A mobile robot's two safety scanners look out through a slot round its base, and this wall closes half of the slot's inner side; the same wall turned by 180° closes the rest. Measured from the robot's centre, x along and y across, the scanners stand at (−440, 260) and (440, −260) mm, with heads 92 mm across. Their fields must meet inside the outer skirt, which lies at x = ±495 and y = ±315. Behind the wall stand 40 mm square posts centred on (±270, ±200). It fills the 94 mm between two welded steel plates and is fixed to the lower one. It bears only knocks. We need 160 a year.

A wall that stood in front of the scanners' lines of sight would hide part of the aisle. I therefore point the two long faces at the scanners. The front face, from (−446, 136) to (−470, −290), runs in line with the near scanner. The side face, from there to (224, −266), runs in line with the far one. Both lines of sight meet at (−470, −290), which is 25 mm inside the skirt each way.

A short third face runs back to (−228, 265). It passes behind the near scanner's head and clears the post by at least 4 mm.

The wall is one strip of 3 mm S235, 94 mm high, laser-cut and formed at two corners. Mild steel welds straight to the plate. The corner between the long faces is rolled to R30 and the other is bent to R7, both measured outside.

The model, in FreeCAD:

```python
"""Slot wall."""

import FreeCAD as App
import Part
from FreeCAD import Vector

SLOT_Z = 290  # floor of the scanning slot
ROOF_Z = 384  # underside of the base's top plate
BAND_T = 3
BAND = [(-228, 265), (-446, 136), (-470, -290), (224, -266)]  # recessed wall of the slot: both long faces aim at a scanner, so the two fields meet inside the skirt


def bent(path, radii, thickness, z, amount):
    """Sheet bent along a path, which is its outer face; the metal lies to the left, and the radii are the outer ones."""
    points = [Vector(x, y, z) for x, y in path]
    lefts = [Vector(0, 0, 1).cross(b - a).normalize() for a, b in zip(points, points[1:])]
    sides = []
    ends = []
    for inset in (0, thickness):
        edges = []
        start = last = points[0] + lefts[0] * inset
        for corner, radius, a, b in zip(points[1:], radii, lefts, lefts[1:]):
            middle = (a + b).normalize()
            centre = corner + middle * (radius / middle.dot(a))
            bend = centre - a * (radius - inset)
            edges.append(Part.LineSegment(last, bend).toShape())
            last = centre - b * (radius - inset)
            edges.append(Part.Arc(bend, centre - middle * (radius - inset), last).toShape())
        ends.append((start, points[-1] + lefts[-1] * inset))
        edges.append(Part.LineSegment(last, ends[-1][1]).toShape())
        sides.append(edges)
    outer, inner = sides
    start_cap, end_cap = [Part.LineSegment(a, b).toShape() for a, b in zip(*ends)]
    section = Part.Face(Part.Wire(outer + [end_cap] + inner[::-1] + [start_cap]))
    return section.extrude(Vector(0, 0, amount))


wall = bent(BAND, (2 * BAND_T + 1, 30), BAND_T, SLOT_Z, ROOF_Z - SLOT_Z)

result = wall
Part.show(result)
```
